The rear platen of a casting machine slides along the base when the die thickness is changed. On each side its foot has a toe, and this part keeps the toe from lifting.

Datum: the top of the way's raised edge, at its inner shoulder and mid length; outward is positive.
- The way's edge is 40 mm wide and 785 mm long. It has five 17.5 mm holes, 18 mm outward, at 0, ±210 and ±350 mm along, over M16 threads in the base, 65 mm further down.
- The toe lies inside the shoulder, with its top 0.2 mm below the datum. The platen's side rises 25 mm inside the shoulder.
- The foot reaches up to 368 mm from mid length, toward one end on the left and the other on the right.
- The platen is lowered in from above, so this part goes on afterwards.
- If the platen tips, one side lifts with 25 kN.

Make 120 a year.

It has to bridge from the way's edge over the toe, so a plain bar is enough: 785 x 63 x 25 mm, milled from flat C45. It covers the foot at every setting, and because it is symmetrical along its length one piece serves both sides.

It overhangs the shoulder by 23 mm and stops 2 mm short of the platen's side. Its underside is the way's own top plane, so the toe's 0.2 mm of play needs no fitting.

25 kN acts about 12 mm inside the shoulder, 30 mm from the line of the screws. Over the 225 mm of the foot, less two sunk heads, that bends the bar with 42 MPa. The bar also pries about its outer edge, so the screws see 25 kN x 52 / 22 = 59 kN, which a single M16 of class 12.9 can hold. The five heads sink 13 mm into the bar.

The part in CadQuery (millimetres):

```python
"""Hold down strip."""

import cadquery as cq


def size(span):
    return span[1] - span[0]


def grid(us, vs):
    return [(u, v) for u in us for v in vs]


CLEAR = {4: 4.5, 5: 5.5, 6: 6.6, 8: 9, 10: 11, 12: 13.5, 16: 17.5, 20: 22, 24: 26}  # ISO 273
CAP_HEAD = {4: (7, 3), 5: (8.5, 4), 6: (10, 5), 8: (13, 6), 10: (16, 8), 12: (18, 10), 16: (24, 14), 20: (30, 17), 24: (36, 19)}  # head, key
PLATEN_Y = 550
BASE_Y = 615
WAY_X = (-2720, -1935)
TOE_Y = 575
HOLD_SCREWS = (-350, -210, 0, 210, 350)
HOLD_T = 25


def make_hold_down_strip():
    ys = (PLATEN_Y + 2 - TOE_Y, BASE_Y - TOE_Y)
    return (
        cq.Workplane("XY", origin=(0, ys[0], 0))
        .box(size(WAY_X), size(ys), HOLD_T, centered=(True, False, False))
        .faces(">Z")
        .workplane(origin=(0, 0, 0))
        .pushPoints(grid(HOLD_SCREWS, [18]))
        .cboreHole(CLEAR[16], CAP_HEAD[16][0] + 2, 13)
    )


result = make_hold_down_strip()
```
